The table of a filling machine: stations stand on it, drives hang below. Positions are mm from its middle.

- Rests on a 1824 × 1200 frame, held by M6 at x 0, ±463, y ±575 and at x ±887, y 0, ±394. A 2 mm stainless skin covers it, screwed to it by M6 at (52, −366), (−253, −93).
- Indexer: 206 opening at (313, 0); M12 at x 148, 408, y ±95; 10 mm dowels at (378, −100), (148, 60).
- Lifter: 29 openings at (−88, ±56); M8 at x −116, −60, y ±85; dowels at (−88, ±85).
- M8 for pumps: x −717, −327, y ±136, ±434; for extractor: x 792, 838, y ±154.
- M6 for switchgear: x −770, −370, y −107; valve island: x 85, 395, y 390, 450; vacuum traps: x −132, −78, y 205 and x 578, 632, y 170; hose riser: x −500, −335, y ±42, with a 45 opening at (−435, 0); screen post: (−836, −542), (−756, −542), (−796, −488), with a 30 opening at (−796, −530).
- Cable glands: 32.5 openings at (−215, 34), (−36, 397), (609, 443), (805, ±120), (−687, ±170).
- Stop box: 30 opening at (−190, 505), M4 27 to each side; reset button: 22.5 at (844, −234); clutch sensor: 13.5 at (353, 132).
- M12 for eye bolts, under the skin: x ±620, y ±510.
- By radius, offset and angle about (313, 0): heads M10, 528, ±75, 135° and 180°; press M10, 504 and 540, ±60, 45°; dial supports M8, 412, ±40, 45°, 225°, 315°.
- The press pulls up with 1500 N, 121 mm from the middle of its 160 wide foot.
- The machine weighs about 480 kg without this plate; 800 is the limit.
- 40 a year.

Thickness is the main decision, and the press and the weight limit bracket it. The press puts 1500 × 121 = 181,500 N mm into the plate. Suppose only a strip as wide as its foot resists, less two 11 mm holes: 138 mm. At 10 mm the stress is 181,500 / (138 × 10² / 6) = 79 N/mm². At 6 mm it would be 219, close to the 235 at which S235 yields. At 20 mm the plate alone would weigh about 340 kg and take the machine past 800.

The outline and larger openings are laser cut from one flat plate. Threads and holes narrower than 10 mm are drilled. Ten millimetres also gives the M8 threads eight turns, so lifter and dial supports need no nuts.

Indexer and lifter must line up with each other, so their dowel seats are milled in one set-up. Each has one round hole, which locates it, and one slot aimed at that hole, 3 mm longer than the dowel, which only stops it turning. Small errors in dowel spacing then do no harm. Powder coating protects the steel. Threads and dowel seats are plugged for it: 0.08 mm on each wall would narrow the 10.05 mm slots to 9.89, too tight for the dowels.

CAD program (build123d, mm):

```python
"""Deck plate."""

from collections import Counter
from build123d import *

UP = (0, 0, 1)
ORIGIN, SIDES, CUT = (0, 0, 0), (-1, 1), Mode.SUBTRACT
CLEARANCE = {3: 3.4, 4: 4.5, 5: 5.5, 6: 6.6, 8: 9, 10: 11, 12: 13.5}
SHEET = 1.5
EDGE_BREAK = 0.25


def grid(xs, ys, z=0):
    return [(x, y, z) for x in xs for y in ys]


def pair(size):
    return (-size / 2, size / 2)


def level(points, z):
    return [(p[0], p[1], z) for p in points]


def moved(frame, points):
    return [tuple((frame * Pos(p)).position) for p in points]


LENGTH, WIDTH, DECK_Z = 1824, 1200, 775
SKIN_T, DECK_T = 2, 10
TUBE = 50
TUBE_R = 5
FRAME_TOP = DECK_Z - SKIN_T - DECK_T
POST_X = (LENGTH - TUBE) / 2
POST_Y = (WIDTH - TUBE) / 2
DECK_SCREWS_X, DECK_SCREWS_Y = (-463, 0, 463), (-394, 0, 394)
SKIN_SCREWS = [(52, -366, 0), (-253, -93, 0)]
RESET_AT, GROMMET_D = (844, -234, DECK_Z), 30
DECK_DOWEL = 10  # indexer and lifter are pinned to the deck
DOWEL_PLAY, DOWEL_FLOAT = 0.05, 3  # a dowel's room across and along a slot that only keeps a piece from turning
STOP_BOX_AT = (-190, 505, DECK_Z)
STOP_BOX_SCREWS = grid(pair(54), [0])
DEVICE_HOLE = 22.5  # 22 mm panel device
GEAR_AT = (-570, -127)
GEAR_SCREWS_X, GEAR_SCREW_IN = pair(400), 20
GEAR_FEET = grid([GEAR_AT[0] + x for x in GEAR_SCREWS_X], [GEAR_AT[1] + GEAR_SCREW_IN])
BUSH_D = 45
CABLE_GLAND = 32
HEAD_CABLE_HOLE, PRESS_CABLE_HOLE, EXTRACTOR_CABLE_HOLES = (127, -34, 0), (121, 104, 0), grid([805], pair(240))
ISLAND_AT = (240, 420, FRAME_TOP)
ISLAND_L = 330
ISLAND_SCREWS = grid(pair(ISLAND_L - 20), pair(60))
TRAPS = {"lift": Pos(-105, 205), "pick": Pos(605, 170) * Rot(0, 0, 180)}  # they hang under the deck
TRAP_SCREWS = grid(pair(54), [0])
SCREEN_POST_AT = (-796, -530, DECK_Z)
FLANGE_SCREWS = [(-40, -12, 0), (40, -12, 0), (0, 42, 0)]
DIAL_X = 313
FILL_ANGLE = 180
TAP_ANGLE = 135
PRESS_ANGLE = 45
CUP_R = 401
LANES = pair(112)
HUB_D = 200
CLUTCH_SENSOR_AT = (DIAL_X + 40, 132, 0)
SUPPORT_R = 412
SUPPORT_ANGLES = (45, 225, 315)
SUPPORT_SCREWS = grid([0], pair(80))
INDEXER_SCREWS, INDEXER_DOWELS = grid((-165, 95), pair(190)), [(-165, 60, 0), (65, -100, 0)]
LIFTER_SCREWS = grid(pair(56), pair(170))
LIFTER_DOWELS = grid([0], pair(170))
LIFT_BUSH_D = 28
HEAD_POSTS = grid([127], pair(150))
COLUMN_X = 121
PEDESTAL_SCREWS = grid(pair(36), pair(120))
HOOD_X = (772, 1142)
HOOD_W = 328
CHEEK_T = 20
CHEEK_SCREWS_X = (20, 66)
CHEEKS_Y = pair(HOOD_W - CHEEK_T)
PUMP_X, PUMP_Y, PUMP_Z = -347, 340, 933
BASE_W = 316
BASE_Y = 55
BEARER_T = 15
BEARERS_Y = pair(BASE_W - 2 * SHEET - BEARER_T)
BEARER_DECK_SCREWS = (-370, 20)
RISER_AT = (-435, 0, DECK_Z)
RISER_SCREWS = grid((-65, 100), pair(84))


def station(angle, z=0, r=CUP_R):
    """The frame of a dial station: x outward, the origin between its two cups."""
    return Pos(DIAL_X, 0, z) * Rot(0, 0, angle) * Pos(r, 0, 0)


def pump_points(side, points):
    """Points of the front pump as they lie on the pump of that side, which is its mirror image."""
    return [(x, -side * y, z) for x, y, z in points]


def pump_frame(side):
    return Pos(PUMP_X, side * PUMP_Y, PUMP_Z)


def span(size):
    return sorted(size) if isinstance(size, tuple) else pair(size)


def outline(corners, plane=Plane.XY):
    """A sketch through corners (u, v) or (u, v, radius)."""
    with BuildSketch() as sketch:
        Polygon(*[c[:2] for c in corners], align=None)
        for u, v, radius in (c for c in corners if len(c) > 2 and c[2]):
            fillet(sketch.vertices().sort_by_distance((u, v, 0))[0], radius)
    return plane * sketch.sketch


def prism(corners, depth, plane=Plane.XY, mode=Mode.ADD):
    low, high = span(depth)
    extrude(outline(corners, plane.offset(low)), high - low, dir=plane.z_dir, mode=mode)


def block(x, y, z, r=0, mode=Mode.ADD, plane=Plane.XY):
    """A box; each size is a width about zero or a (from, to) pair, r rounds the upright edges."""
    (x0, x1), (y0, y1) = span(x), span(y)
    prism([(x0, y0, r), (x1, y0, r), (x1, y1, r), (x0, y1, r)], z, plane, mode)


def facing(point, way):
    return Plane(origin=point, z_dir=way).location


def rounds(d, points, way, length, mode=Mode.ADD):
    with Locations(*[facing(p, way) for p in points]):
        Cylinder(d / 2, length, align=(Align.CENTER, Align.CENTER, Align.MIN), mode=mode)


def holes(d, points, way, depth):
    rounds(d, points, way, depth, CUT)


def slots(length, width, points, depth, angle=0, plane=Plane.XY, mode=CUT):
    low, high = span(depth)
    with BuildSketch(plane.offset(low)) as sketch:
        with Locations(*[p[:2] for p in points]):
            SlotOverall(length, width, rotation=angle)
    extrude(sketch.sketch, high - low, dir=plane.z_dir, mode=mode)


def aimed(point, target):
    return Plane(point, Vector(target) - Vector(point), UP)


def dowel_slot(d, point, pivot, depth):
    """A slot for the dowel at point; it runs toward the dowel or spigot that centres the piece."""
    slots(d + DOWEL_FLOAT, d + DOWEL_PLAY, [ORIGIN], (0, depth), plane=aimed(point, pivot))


def break_edges(part, t=SHEET):
    """Both edges of every cut round a sheet and its windows; round holes and the ends of bends are drawn square."""
    skin = part.faces().filter_by(lambda face: 2 * face.area / sum(edge.length for edge in face.edges()) > t)
    rims = Counter(edge for face in skin for edge in face.edges() if not edge.is_closed)
    chamfer([edge for edge, faces in rims.items() if faces == 1 and round(edge.bounding_box().max.Z, 2) != 2 * t], EDGE_BREAK)


DECK_EDGE_SCREWS = grid(DECK_SCREWS_X, pair(2 * POST_Y)) + grid(pair(2 * POST_X), DECK_SCREWS_Y)
PUMP_DECK_SCREWS = grid(BEARER_DECK_SCREWS, [BASE_Y + y for y in BEARERS_Y])
PUMP_CABLE_HOLE = [(-340, 170, 0)]
CHEEK_DECK_SCREWS = grid([HOOD_X[0] + x for x in CHEEK_SCREWS_X], CHEEKS_Y)


def at_heads(points):
    return [p for angle in (FILL_ANGLE, TAP_ANGLE) for p in moved(station(angle), points)]


def at_pumps(points):
    return [p for side in SIDES for p in moved(pump_frame(side), pump_points(side, points))]


DECK_GLANDS = level(at_heads([HEAD_CABLE_HOLE]) + moved(station(PRESS_ANGLE), [PRESS_CABLE_HOLE]) + EXTRACTOR_CABLE_HOLES + at_pumps(PUMP_CABLE_HOLE), DECK_Z)
DECK_EYES = grid(pair(1240), pair(1020))  # for M12 eye bolts, under the skin
DECK_DOWELS = [moved(Pos(DIAL_X, 0), INDEXER_DOWELS), moved(station(FILL_ANGLE), LIFTER_DOWELS)]  # of each pair, the first stands in a slot


def deck_sheet(t, threaded):
    """The outline and holes that the deck plate and its skin share."""
    block(LENGTH, WIDTH, (0, t), TUBE_R)
    supports = [p for angle in SUPPORT_ANGLES for p in moved(station(angle, r=SUPPORT_R), SUPPORT_SCREWS)]
    for d, points in (
        (CLEARANCE[4], moved(Pos(STOP_BOX_AT), STOP_BOX_SCREWS)),
        (CLEARANCE[6], DECK_EDGE_SCREWS + moved(Pos(SCREEN_POST_AT), FLANGE_SCREWS)),
        (CLEARANCE[8], at_pumps(PUMP_DECK_SCREWS) + CHEEK_DECK_SCREWS),
        (CLEARANCE[10], at_heads(HEAD_POSTS) + moved(station(PRESS_ANGLE, r=CUP_R + COLUMN_X), PEDESTAL_SCREWS)),
        (CLEARANCE[12], moved(Pos(DIAL_X, 0), INDEXER_SCREWS) + [CLUTCH_SENSOR_AT]),
        (HUB_D + 6, [(DIAL_X, 0, 0)]),
        (LIFT_BUSH_D + 1, moved(station(FILL_ANGLE), grid([0], LANES))),
        (CABLE_GLAND + 0.5, DECK_GLANDS),
        (DEVICE_HOLE, [RESET_AT]),
        (GROMMET_D, [SCREEN_POST_AT, STOP_BOX_AT]),
        (BUSH_D, [RISER_AT]),
        (6 if threaded else CLEARANCE[6], SKIN_SCREWS + moved(Pos(RISER_AT), RISER_SCREWS)),
        (8 if threaded else CLEARANCE[8], supports),
    ):
        holes(d, level(points, 0), UP, t)


finished = True

with BuildPart() as part:
    deck_sheet(DECK_T, threaded=True)
    holes(8, moved(station(FILL_ANGLE), LIFTER_SCREWS), UP, DECK_T)
    holes(6, GEAR_FEET + level(moved(Pos(ISLAND_AT), ISLAND_SCREWS), 0) + [p for at in TRAPS.values() for p in moved(at, TRAP_SCREWS)], UP, DECK_T)
    holes(12, DECK_EYES, UP, DECK_T)
    if finished:
        break_edges(part, DECK_T)
        for slotted, pivot in DECK_DOWELS:
            holes(DECK_DOWEL, [pivot], UP, DECK_T)
            dowel_slot(DECK_DOWEL, slotted, pivot, DECK_T)

result = part.part
```
